Fitters open this hood to change a servo drive's mains lead or fuse. It covers live 230 V parts, must keep out water to IP65 and must not feed a flame.

It sits on a flat, painted metal face, 79.5 x 58.5 mm. Datum: the middle of that face, x left and y down as seen from outside, z outward. The face has a 66 x 38 opening and M3 threads at (±24, ±25). A foam gasket, 3 mm wide and 1.5 thick, surrounds the opening and should be squeezed to 1 mm.

Through the opening stand a wire terminal at (−13, 3), entered from outside, its top at z = 3.6, and a choke at (13, 3), 13 wide and 23 high, its top at z = 14.6. The lead enters through an M16 gland with an 8 mm shank, a 0.8 mm seal under its collar and a nut 20 across flats, 4 thick. Make 6,000 a year.

An insulating, flame-retardant hood is safest over mains parts, so I mould it in PC-ABS V0.

The choke sets the depth. The hood is 20 mm deep with a 2.5 mm roof, so 17.5 mm is free inside and 2.9 mm remains over the choke. The gland's 16.3 mm hole is at (−15, 3), almost opposite the terminal. Its shank ends at z = 12.8, which leaves 9.2 mm for the wires to spread.

The flange is 78 x 57 mm and 3.5 mm thick. A rebate 1 mm deep holds the gasket, and the flange lands on the metal around it; tightening the screws cannot crush the foam further. The screw holes lie outside the gasket, so they need no seals.

Walls have 1.5° of draft and the outer top edges a 2 mm radius. The gland hole points along the die's opening, so a plain core pin forms it.

The model, in FreeCAD:

```python
"""Mains module. The hood over the mains terminal, fuse and filter, with a rebate for its gasket and the hole for an M16 gland."""

import math
import FreeCAD as App
import Part
from FreeCAD import Vector

CLEARANCE = {2.5: 2.9, 3: 3.4, 4: 4.5}
GASKET_GAP = 1
GASKET_BAND = 3
REAR_WINDOW = (9, 40, 78, 59)  # opening in the drive behind the hood: middle x and z, width, height; here and in GLAND_AT x runs left and z up, from the drive's own datum
BAY_AT = REAR_WINDOW[:2]
BAY_WINDOW = (66, 38)
BAY_SIZE = (78, 57)
BAY_DEPTH = 20
BAY_EARS, GLAND_AT = [(x, z) for x in (-24, 24) for z in (-25, 25)], (-6, 37)


def grown(size, by):
    return size[0] + 2 * by, size[1] + 2 * by


def rounded(width, height, radius, z=0):
    x, y = width / 2, height / 2
    cx, cy = x - radius, y - radius
    up = Vector(0, 0, 1)
    return Part.Wire([
        Part.makeCircle(radius, Vector(cx, cy, z), up, 0, 90),
        Part.makeLine(Vector(cx, y, z), Vector(-cx, y, z)),
        Part.makeCircle(radius, Vector(-cx, cy, z), up, 90, 180),
        Part.makeLine(Vector(-x, cy, z), Vector(-x, -cy, z)),
        Part.makeCircle(radius, Vector(-cx, -cy, z), up, 180, 270),
        Part.makeLine(Vector(-cx, -y, z), Vector(cx, -y, z)),
        Part.makeCircle(radius, Vector(cx, -cy, z), up, 270, 360),
        Part.makeLine(Vector(x, -cy, z), Vector(x, cy, z)),
    ])


def drafted(size, radius, depth, angle):
    """The rounded outline extruded with draft: a positive angle narrows it away from its plane."""
    inset = depth * math.tan(math.radians(angle))
    base = rounded(*size, radius)
    end = rounded(*grown(size, -inset), radius - inset, depth)
    return Part.makeLoft([base, end], True, True)


GLAND_HOLE = (GLAND_AT[0] - BAY_AT[0], BAY_AT[1] - GLAND_AT[1])
BAY_WALL = 2.5
GLAND_D = 16
BAY_FLANGE_T = BAY_WALL + GASKET_GAP

hood = drafted(BAY_SIZE, 6, BAY_FLANGE_T, 1)
hood = hood.fuse(drafted(grown(BAY_WINDOW, BAY_WALL), 5, BAY_DEPTH, 1.5)).removeSplitter()
hood = hood.makeFillet(2, [e for e in hood.Edges if e.CenterOfMass.z > BAY_DEPTH - 0.01])
hood = hood.cut(drafted(BAY_WINDOW, 3, BAY_DEPTH - BAY_WALL, 1.5))
hood = hood.cut(drafted(grown(BAY_WINDOW, GASKET_BAND + 0.4), 3 + GASKET_BAND + 0.4, GASKET_GAP, 3))
hood = hood.cut(Part.makeCylinder(GLAND_D / 2 + 0.15, BAY_DEPTH + 2, Vector(*GLAND_HOLE, -1)))
for x, y in BAY_EARS:
    hood = hood.cut(Part.makeCylinder(CLEARANCE[3] / 2, BAY_DEPTH + 2, Vector(x, y, -1)))

result = hood.removeSplitter()
Part.show(result)
```
